The underside of a waterproof servo needs a cover that encloses the control board. Take the datum at the cover's underside, on the body's centre, z up, in mm.

Above it is an aluminium case, 62.6 × 30, corners R3, with its face at z 11. A gasket 0.8 thick goes between them and must end up 0.6 thick. The aluminium case has a lip, 59.3 × 26.1 with cut corners, that reaches down to z 9.4. Four M2.5 × 30 cap screws, heads Ø4.5, come from below at ±28, ±11.7. They enter threads that start at z 31 and need at least 4 of engagement. They are tightened to 0.15 N m.

The board, 58.4 × 25.2 with cut corners, lies at z 3.5 to 4.7 and is held from above; its parts hang down to z 1.7. At the +x end a rubber-sealed socket needs an opening 11.5 wide from z 3.8 upward. Expect mud and stones. Yearly need: 3,000.

No shaft depends on this cover, so some swelling in the wet does no harm. PA6-GF30, moulded with 1° of draft and parted at the rim, suits it.

The gasket must not be crushed by the screws. Four collars, 4.4 mm across and 0.6 mm high, stand at the corners, pass through the gasket and seat on the aluminium. They carry the clamp load and set the squeeze.

The heads are sunk to z 5.4 in 4.7 mm bores, which leaves 30 − (31 − 5.4) = 4.4 mm of thread engaged. The hollow is stepped over these heads and the corner pockets, and its lowest step lies 0.2 mm under the board's corners and backs them. The floor is 1.2 mm thick, 0.5 mm clear of the lowest parts. The socket's notch is open at the rim, so the cover passes up over the socket and the mould needs no slide.

The part in CadQuery (millimetres):

```python
"""Bottom cover."""

import math
import cadquery as cq

CASE_L, CASE_W, CASE_R = 62.6, 30, 3
SCREW_X, SCREW_Y = 28, 11.7
COVER_HOLE = 2.7
SEAM = 0.6  # a gasket, squeezed
ROOM_L = 59.6
ROOM_W = 26.4
DRAFT = 1
WALL = 1.5
BOTTOM_H, COVER_CHAMFER = 10.4, 1.5
POCKET_R, BOTTOM_POCKET = 2.9, 1.8
INSIDE_R, BOTTOM_FLOOR = 0.6, 1.2  # the floor clears the board's parts by 0.5
HEAD_BORE, HEAD_SEAT, HEAD_BOSS = 4.7, 5.4, 0.3  # the bottom screws' heads are sunk, and the bosses swell round them
COLLAR_D = 4.4
FINNED_Z, FINNED_H = BOTTOM_H + SEAM, 19.4
GEAR_CASE_Z = FINNED_Z + FINNED_H + SEAM
KEEL_UNDER = -5.7
MOTOR_L = 20
PAD_GAP = 0.6
SOCKET_L = 9
SOCKET_W = 9.7
SEAL_WALL = 0.9
MOTOR_Z = GEAR_CASE_Z + KEEL_UNDER
BOARD_Z = MOTOR_Z - MOTOR_L - PAD_GAP  # its upper face; motor and lead socket carry it, clear of the case screws' load
SEAL_SEAT_W, SEAL_SEAT_Z = SOCKET_W + 2 * SEAL_WALL, BOARD_Z - SEAL_WALL
CORNERS = [(sx * SCREW_X, sy * SCREW_Y) for sx in (-1, 1) for sy in (-1, 1)]
COLLARS = [(sx * (CASE_L / 2 - CASE_R), sy * (CASE_W / 2 - CASE_R)) for sx in (-1, 1) for sy in (-1, 1)]
POCKETS = [(x + math.copysign(POCKET_R, x), y + math.copysign(POCKET_R, y)) for x, y in CORNERS]


def case_outline(inset=0):
    return (
        cq.Sketch()
        .rect(CASE_L - 2 * inset, CASE_W - 2 * inset)
        .vertices()
        .fillet(CASE_R - inset)
        .reset()
    )


def corner_pocket(grow=0):
    """A notch below a sunk screw head, open toward the corner."""
    side = 4 * POCKET_R + 2 * grow
    return cq.Sketch().rect(side, side).vertices().fillet(POCKET_R + grow).reset()


def bottom_hollow(inset=0, boss=0):
    """The inside of the bottom cover, with a round boss at each screw."""
    return (
        cq.Sketch()
        .rect(ROOM_L - 2 * inset, ROOM_W - 2 * inset)
        .push(POCKETS)
        .face(corner_pocket(boss), mode="s")
        .reset()
        .vertices(">X or <X or >Y or <Y")
        .fillet(2 * INSIDE_R - inset)
        .reset()
    )


def drafted(lower, floor, upper, top):
    """A body with straight sloping walls between two outlines."""
    return (
        cq.Workplane("XY")
        .placeSketch(
            lower.moved(cq.Location(cq.Vector(0, 0, floor))),
            upper.moved(cq.Location(cq.Vector(0, 0, top))),
        )
        .loft(ruled=True)
    )


def hollow_step(top, floor, boss):
    """One step of the hollow, its walls and bosses drafted."""
    inset, narrowing = (BOTTOM_H - top) * slope, (top - floor) * slope
    return drafted(
        bottom_hollow(inset + narrowing, boss + narrowing), floor,
        bottom_hollow(inset, boss), top,
    )


slope, step = math.tan(math.radians(DRAFT)), BOTTOM_POCKET + WALL

cover = (
    drafted(case_outline(BOTTOM_H * slope), 0, case_outline(), BOTTOM_H)
    .edges("<Z")
    .chamfer(COVER_CHAMFER)
)
pocket = drafted(corner_pocket(BOTTOM_POCKET * slope), 0, corner_pocket(), BOTTOM_POCKET).val()
cover = cover.cut(cq.Workplane("XY").pushPoints(POCKETS).eachpoint(lambda loc: pocket.moved(loc)))

# hollow, stepped over the screws' heads and pockets; the lower steps back the board's corners
for top, floor, boss in ((BOTTOM_H, HEAD_SEAT + WALL, 0), (HEAD_SEAT + WALL, step, HEAD_BOSS)):
    cover = cover.cut(hollow_step(top, floor, boss))
tray = hollow_step(step, BOTTOM_FLOOR, WALL).edges("<Z").fillet(INSIDE_R)
cover = cover.cut(tray)

# notch for the lead socket and its seal
notch = (
    cq.Workplane("XY", origin=(CASE_L / 2, 0, SEAL_SEAT_Z))
    .rect(SOCKET_L, SEAL_SEAT_W)
    .extrude(BOTTOM_H, taper=-DRAFT)
)
cover = cover.cut(notch)

# the collars take the screws' load and set the gasket's squeeze
collars = (
    cq.Workplane("XY", origin=(0, 0, BOTTOM_H))
    .pushPoints(COLLARS)
    .circle(COLLAR_D / 2)
    .extrude(SEAM)
)
cover = cover.union(collars)

# cored screw holes
head_bore = cq.Solid.makeCone(HEAD_BORE / 2 + 0.05, HEAD_BORE / 2, HEAD_SEAT)
screw_hole = cq.Solid.makeCone(COVER_HOLE / 2 + 0.05, COVER_HOLE / 2 - 0.05, FINNED_Z)
corners = cq.Workplane("XY").pushPoints(CORNERS)
cover = cover.cut(corners.eachpoint(lambda loc: head_bore.moved(loc)))
cover = cover.cut(corners.eachpoint(lambda loc: screw_hole.moved(loc)))

result = cover
```
